This part is both the structural frame and the control circuit of a 19 g indoor quadcopter, and 100,000 are needed a year. Measured from its centre, with y toward the tail, it carries four upright motors of 6 mm diameter at x and y = ±19.5 mm; each is held by a two-part holder that grips both faces within 3.9 mm of the motor's axis and passes two lugs through the board, 2.6 mm wide, 4.4 mm out on either side of the arm's line, which spring 0.4 mm outward on assembly, while two 0.5 mm leads, bent up beside the can on the side facing the centre, must pass as the motor is pushed in from above. A cover 24 mm wide rests on top and a battery carrier hangs below, joined by 1.2 mm screws at (0, -12.7) and (±5.8, 9.8), and in a crash each motor pulls with about 2 N at right angles to the board. The battery's current comes in through two 24 AWG leads, soldered into the board at (±1.3, 9.6).

The frame has to carry current to four motors as well as load, so I make it from FR4 circuit board, etched and then routed to outline. The middle plate is 26.8 x 23.8 mm, which supports the cover's flanks with 1.4 mm to spare on each side. A 4.8 mm wide tab reaches forward for the nose screw.

Four diagonal arms, 4.7 mm wide, end in 12.6 mm rings. At 0.8 mm thick, 2 N on a 10.8 mm lever gives 43 MPa at the arm's root, low for FR4, and 5 mm blends soften the corners there.

Each ring is drilled 6.05 mm, so the board itself centres the motor. Notches run out to 4.8 mm for the springing lugs, which leaves about 1.5 mm of ring outside them. A 1.6 mm notch toward the centre lets the leads through with the motor. The notches have 0.5 mm corners to suit the router. Screw holes are 1.4 mm. The two power leads have plated holes of 0.9 mm at (±1.3, 9.6), as without them the battery's leads couldn't be soldered into the board at all. The stranded conductor of 24 AWG wire is about 0.6 mm thick, which leaves 0.3 mm for the solder to flow through.

The part in CadQuery (millimetres):

```python
"""Frame board."""

import math
import cadquery as cq

ROTOR_XY = 19.5
BOARD_T = 0.8
PLATE_W, PLATE_L = 26.8, 23.8
ARM_W, ARM_BLEND, RING_D = 4.7, 5, 12.6
TAB_W, TAB_Y = 4.8, -15.0
MOTOR_SEAT_D = 6.05  # drilled; it centres the can
LEAD_NOTCH_W, LEAD_NOTCH_R, LUG_NOTCH_R, ROUTER_R = 1.6, 4.4, 4.8, 0.5
SCREWS = [(0, -12.7), (-5.8, 9.8), (5.8, 9.8)]
SCREW_CLEAR_D = 1.4
POWER_HOLES, POWER_HOLE_D = [(-1.3, 9.6), (1.3, 9.6)], 0.9  # plated; the size is after plating, for 24 AWG leads
LUG_W = 2.6
ROTORS = [("front left", ROTOR_XY, -ROTOR_XY, 45), ("front right", -ROTOR_XY, -ROTOR_XY, -45),
          ("rear right", -ROTOR_XY, ROTOR_XY, -135), ("rear left", ROTOR_XY, ROTOR_XY, 135)]
ARMS = [cq.Location((x, y, 0), (0, 0, turn)) for _, x, y, turn in ROTORS]


def at_arm_root(edge):
    """Whether an upright edge is where an arm's side meets the plate or the ring."""
    c = edge.Center()
    return (math.hypot(c.x, c.y) < ROTOR_XY * math.sqrt(2) - RING_D / 4
            and abs(abs(abs(c.x) - abs(c.y)) - ARM_W / math.sqrt(2)) < 0.01)


def at_tab_root(edge):
    """Whether an upright edge is where the tab meets the plate."""
    c = edge.Center()
    return abs(c.x) < TAB_W and abs(abs(c.y) - PLATE_L / 2) < 0.01


arm = (
    cq.Workplane("XY")
    .circle(RING_D / 2)
    .extrude(BOARD_T)
    .union(cq.Workplane("XY").box(ARM_W, ROTOR_XY, BOARD_T, centered=(True, False, False)))
)

board = cq.Workplane("XY").box(PLATE_W, PLATE_L, BOARD_T, centered=(True, True, False))
for place in ARMS:
    board = board.union(arm.val().moved(place))
board = board.edges("|Z").filter(at_arm_root).fillet(ARM_BLEND)

tab = cq.Workplane("XY").center(0, TAB_Y / 2).slot2D(-TAB_Y, TAB_W, 90).extrude(BOARD_T)
board = board.union(tab).edges("|Z").filter(at_tab_root).fillet(ROUTER_R)

# motor seats, notched for the lugs to spring and for the leads
lug_notch = (
    cq.Workplane("XY")
    .box(2 * LUG_NOTCH_R, LUG_W + 0.4, BOARD_T, centered=(True, True, False))
    .edges("|Z")
    .fillet(ROUTER_R)
)
lead_notch = (
    cq.Workplane("XY")
    .box(LEAD_NOTCH_W, LEAD_NOTCH_R, BOARD_T, centered=(True, False, False))
    .edges("|Z")
    .fillet(ROUTER_R)
)
seat = cq.Workplane("XY").circle(MOTOR_SEAT_D / 2).extrude(BOARD_T).union(lug_notch).union(lead_notch)
for place in ARMS:
    board = board.cut(seat.val().moved(place))

board = (
    board.faces(">Z")
    .workplane(origin=(0, 0, BOARD_T))
    .pushPoints(SCREWS)
    .hole(SCREW_CLEAR_D)
    .pushPoints(POWER_HOLES)
    .hole(POWER_HOLE_D)
)

result = board
```
